- Seals the joint between an air shower's narrow cabinet and the plinth under it, against dust and cleaning liquid.
- Datum: middle of the cabinet's plan, y toward its outer skin. The cabinet covers x ±500 and y -80 to +65; between x ±425 its passage side steps back to y = -65. Its floor ends at that line all along: under the columns' toes, from y = -65 to -80, only the edge of the 1 mm shell comes down.
- Steel spacers, 22 across and 2 thick, hold the joint open at the bolts: (±420, ±30) and (±168, 0). They must stay in place while the cabinet is lowered.
- At (±478.5, 43.5) a levelling key and later a hole plug, 20.7 across, pass through.
- Both faces are folded sheet steel, not machined. The cabinet is set down once, from above.
- 5 to 40 °C, wiped daily with 70% isopropanol.
- 300 a year.

Folded sheet is never quite flat, so the seal has to fill a 2 mm joint that varies. I use closed-cell foam 3 mm thick, which the spacers let the bolts squeeze by a third and no further. Closed cells don't soak up cleaning liquid as open ones would.

It is cut from self-adhesive sheet and stuck to the plinth, so it can't shift when the cabinet comes down.

The outline is 998 x 143, 1 mm inside the cabinet's outer faces, so no foam edge stands out where cloths pass. Along the passage it steps back with the wall between the columns; otherwise a strip 14 wide would lie bare on the plinth and catch dirt. The step is cut to y = -64 and x = ±426, so that its edge too lies 1 mm inside the wall and the columns' sides; flush with them, it would bulge out when squeezed.

Under the columns' toes the foam alone doesn't seal. The cabinet has no floor there to squeeze it, and the shell's edge comes down just outside the foam on all three sides of a toe, which leaves a slit 2 high and 1 deep. I have it filled with neutral-cure silicone, wiped flush, once the cabinet is bolted down and before the door frames go in.

Six holes are 21.3 across. They grip the 22 mm spacers and keep them over the bolt holes. The two corner holes are 24, which clears the plug by 1.6 all round.

The model, in OpenSCAD:

```openscad
// Slim base seal.

$fn = 96;

DEPTH = 1000;
SLIM_COLUMN = 145;
T = 1;  // sheet of the shell
STOUT = 1.5;  // sheet of frames and other loaded pieces
LONG_R = 3;
SEAL_FREE = 3;
SPACER_HOLE = 21.3;  // in the foam, which grips them
ANCHOR_D = 40;
FOOT_IN = STOUT + ANCHOR_D / 2;  // a foot in a plinth's corner
FOOT_PASS = 24;  // the room round its plug
SET_BACK = 15;  // inner walls behind the columns' edges
SLIM_DEEP = SLIM_COLUMN - SET_BACK;
BOLT_END = 420;
BOLT_MID = 168;
BOLT_EDGE = 35;
FRAME_DEEP = 75;

// The four corners of a rectangle.
function grid(span) = [for (i = [-1, 1], j = [-1, 1]) [i * span[0] / 2, j * span[1] / 2]];

// Along and across a cabinet, from the middle of its end cap.
function roof_bolts(deep) = grid([2 * BOLT_END, deep - 2 * BOLT_EDGE]);

function base_bolts(deep) = concat(roof_bolts(deep), [[-BOLT_MID, 0], [BOLT_MID, 0]]);

// In the two outer corners, under the cabinet's columns.
function plinth_feet(deep) = [for (i = [-1, 1]) [i * (DEPTH / 2 - FOOT_IN), deep / 2 - FOOT_IN]];

module rounded_rectangle(size, r) {
    offset(r = r)
        square([size[0] - 2 * r, size[1] - 2 * r], center = true);
}

// Round holes through the sheet.
module holes(points, d) {
    for (p = points)
        translate(p)
            circle(d = d);
}

module seal_outline(deep) {
    difference() {
        translate([0, -SET_BACK / 2])
            rounded_rectangle([DEPTH - 2 * T, deep + SET_BACK - 2 * T], LONG_R);
        translate([0, -deep / 2 - SET_BACK])  // it follows the inner wall between the columns, 1 mm inside
            rounded_rectangle([DEPTH - 2 * (FRAME_DEEP - T), 2 * (SET_BACK + T)], T);
    }
}

module seal(deep) {
    linear_extrude(SEAL_FREE)
        difference() {
            seal_outline(deep);
            holes(base_bolts(deep), SPACER_HOLE);
            holes(plinth_feet(deep), FOOT_PASS);
        }
}

seal(SLIM_DEEP);
```
